Wheel and brush gearboxes of a small robot share this reduction gear, which turns freely on a fixed 2 mm steel pin between two posts, 4.2 mm across and 7.8 mm apart. Heights count from the lower post's face. It is driven by a nylon pinion of 12 teeth, profile shift +0.3, which lies 12 mm away and reaches from −0.6 to 3.8 mm. It must reduce 3:1 there, and then drive one of two nylon gears, both with a shift of −0.3: 36 teeth at 12 mm, from 4.0 to 7.0 mm, or 44 teeth at 14 mm, from 4.0 to 7.6 mm. All teeth have module 0.5 and 20°. The worst place carries 22 mN·m running and 68 mN·m at the motor's current limit. The case is greased. Yearly need: 600,000.

One piece carries both sets of teeth: 36 on a 3 mm disc, shifted by −0.3, and 12 on a pinion 4.4 mm long, shifted by +0.3 against undercut. Acetal slides well on steel pins and on the nylon mates.

At 68 mN·m the small teeth carry 23 N. If one tooth takes it all at its tip, the root sees 6 × 19 N × 1.06 mm / (3.6 mm × (0.846 mm)²) = 47 MPa. The notch at the root raises this 1.39 times, by Dolan and Broghamer's formula, to 65 MPa. Acetal yields near 65 MPa, so the current limit leaves no margin, must stay a brief event and needs a life test. Running load gives 21 MPa, notch included.

Both sets of teeth have a root radius of 0.12 mm, because acetal cracks first in sharp corners. A corner drawn sharp, even if it came out of the mould with 0.02 mm, would see 54 MPa × 1.70 = 92 MPa at the current limit. The rounding stays within the 0.125 mm that the mates' tips leave free.

The gear is 7.4 mm long, which leaves 0.4 mm of end play. Its 2.2 mm bore runs free on the pin. A ring 1.2 mm deep in the large face thins the disc to 1.8 mm, nearer to the other walls, so that it shrinks more evenly. The hub inside that ring still covers the post.

The part in build123d (millimetres):

```python
"""Acetal gear. z = 0 is its large face, 0.2 mm above the lower post's face when the end play is shared evenly."""

import math
from functools import cache
from build123d import *

def sin(a):
    return math.sin(math.radians(a))


def cos(a):
    return math.cos(math.radians(a))


def tan(a):
    return math.tan(math.radians(a))


def polar(r, a, x=0, y=0):
    return x + r * cos(a), y + r * sin(a)


ADD, CUT = Mode.ADD, Mode.SUBTRACT
ON_Z = (Align.CENTER, Align.CENTER, Align.MIN)
MIDDLE = [(0, 0)]
draft_least = 0.6
module, pressure_angle, shift, backlash = 0.5, 20, 0.3, 0.1
tooth_root_r = 0.12  # the mates' tips leave 0.125 free
pinion_teeth = 12
gear_teeth = 36
gear_face = 3
pinion_face = 4.4
gear_bore = 2.2


def boss(spots, z0, z1, d, mode=ADD, angle=draft_least):
    """Round bosses, pins or cored holes from z0 to z1, d across at z1."""
    radii = (d / 2 + abs(z1 - z0) * tan(angle), d / 2)
    with Locations(*[(s[0], s[1], min(z0, z1)) for s in spots]):
        if angle:
            Cone(*(radii if z1 > z0 else radii[::-1]), abs(z1 - z0), align=ON_Z, mode=mode)
        else:
            Cylinder(d / 2, abs(z1 - z0), align=ON_Z, mode=mode)


def hole(spots, z0, z1, d, lead=0, mode=CUT):
    """Straight holes, with a lead-in at z0."""
    boss(spots, z0, z1, d, mode, 0)
    if lead:
        boss(spots, z0, z0 + math.copysign(lead + 0.1, z1 - z0), d - 0.2, mode, 45)


def section(points, rounds=None, plane=Plane.XZ):
    """A closed profile; rounds gives the radius at numbered corners."""
    with BuildSketch(plane, mode=Mode.PRIVATE) as profile:
        with BuildLine():
            Polyline(*points, close=True)
        make_face()
        for k, r in (rounds or {}).items():
            fillet(profile.vertices().sort_by_distance(points[k])[0], r)
    return profile.sketch


def turned(points, rounds=None, mode=ADD):
    revolve(section(points, rounds), Axis.Z, mode=mode)


def gear_outline(teeth, moved, phase=0):
    """Involute teeth with the profile shift moved and rounded roots; one tooth stands phase pitches off +x."""
    pitch_r = module * teeth / 2
    base, tip, root = pitch_r * cos(pressure_angle), pitch_r + module * (1 + moved), pitch_r - module * (1.25 - moved)
    involute = lambda r: math.degrees(math.tan(math.acos(base / r)) - math.acos(base / r))
    half = lambda r: math.degrees((module * (math.pi / 2 + 2 * moved * tan(pressure_angle)) - backlash / 2) / (2 * pitch_r)) + involute(pitch_r) - involute(r)
    flank, edges = (base, base + 0.4 * (tip - base), tip), []
    for k in range(teeth):
        a, step = (k + phase) * 360 / teeth, 360 / teeth
        up, down = [polar(r, a - half(r)) for r in flank], [polar(r, a + half(r)) for r in flank[::-1]]
        gap = [polar(root, a + half(base)), polar(root, a + step - half(base))]
        edges += [Edge.make_three_point_arc(*up), Edge.make_line(up[2], down[0]), Edge.make_three_point_arc(*down),
                  Edge.make_line(down[2], gap[0]), Edge.make_line(*gap), Edge.make_line(gap[1], polar(base, a + step - half(base)))]
    outline = Face(Wire(edges))
    return outline.fillet_2d(tooth_root_r, [v for v in outline.vertices() if math.hypot(v.X, v.Y) < (root + base) / 2])


@cache
def make_acetal_gear():
    with BuildPart() as gear:
        extrude(gear_outline(gear_teeth, -shift, 0.5), gear_face)
        extrude(gear_outline(pinion_teeth, shift), gear_face + pinion_face)
        turned([(2.6, 0), (6.9, 0), (6.7, 1.2), (2.8, 1.2)], mode=CUT)
        hole(MIDDLE, 0, gear_face + pinion_face, gear_bore, 0.3)
    return gear.part


result = make_acetal_gear()
```
